A battery pack lies loose under the lid of a small vehicle's hull and must not rattle when the vehicle rams something. This part fills the space above it. Datum: the hull's middle, x forward.

- Pack: 150 g, 70 × 56 mm, centred at x = 30.8; its top lies 1.3 mm below the lid's flat underside.
- The flat area of the lid ends at y = ±29, where two screw bosses reach in.
- Leads rise through an opening in the lid that ends at x = -6.5.
- Two flush screw heads in the lid, 6.7 mm across, at (29.5, ±8), must stay reachable while the part is in place.
- It stays with the lid when that is lifted.
- 20 a year, indoor use.

The gap is 1.3 mm and varies with printed parts and the pack's sleeve, so the filler has to be soft. Self-adhesive foam 2 mm thick is squeezed by 0.7 mm, about a third, and sticks to the lid.

A rectangle of 60 × 40 mm centred at x = 27.8 covers most of the pack. It ends 4 mm short of the lead opening and 9 mm inside the flat area on each side. Corners have a 3 mm radius.

Two 9 mm holes leave just over 1 mm round each screw head, so the screws can be tightened without peeling the pad off. The outline is cut straight from sheet; there is nothing else to form.

CAD program (CadQuery, mm):

```python
"""Pack pad. Drawn as cut; the lid squeezes it onto the pack. Two holes leave the lid's two screws free.
The origin is the pad's own middle, at x = PAD_X from the hull's; z = 0 faces the pack."""

import cadquery as cq

PAD, PAD_X, PAD_R, PAD_HOLE_D = (60, 40, 2), 27.8, 3, 9
NOSE_SCREW = (29.5, 8)


def pair(x, y):
    return [(x, y), (x, -y)]


PAD_HOLES = pair(NOSE_SCREW[0] - PAD_X, NOSE_SCREW[1])

pad = cq.Workplane("XY").box(*PAD, centered=(True, True, False)).edges("|Z").fillet(PAD_R)
holes = cq.Workplane("XY").pushPoints(PAD_HOLES).circle(PAD_HOLE_D / 2).extrude(PAD[2])

result = pad.cut(holes)
```
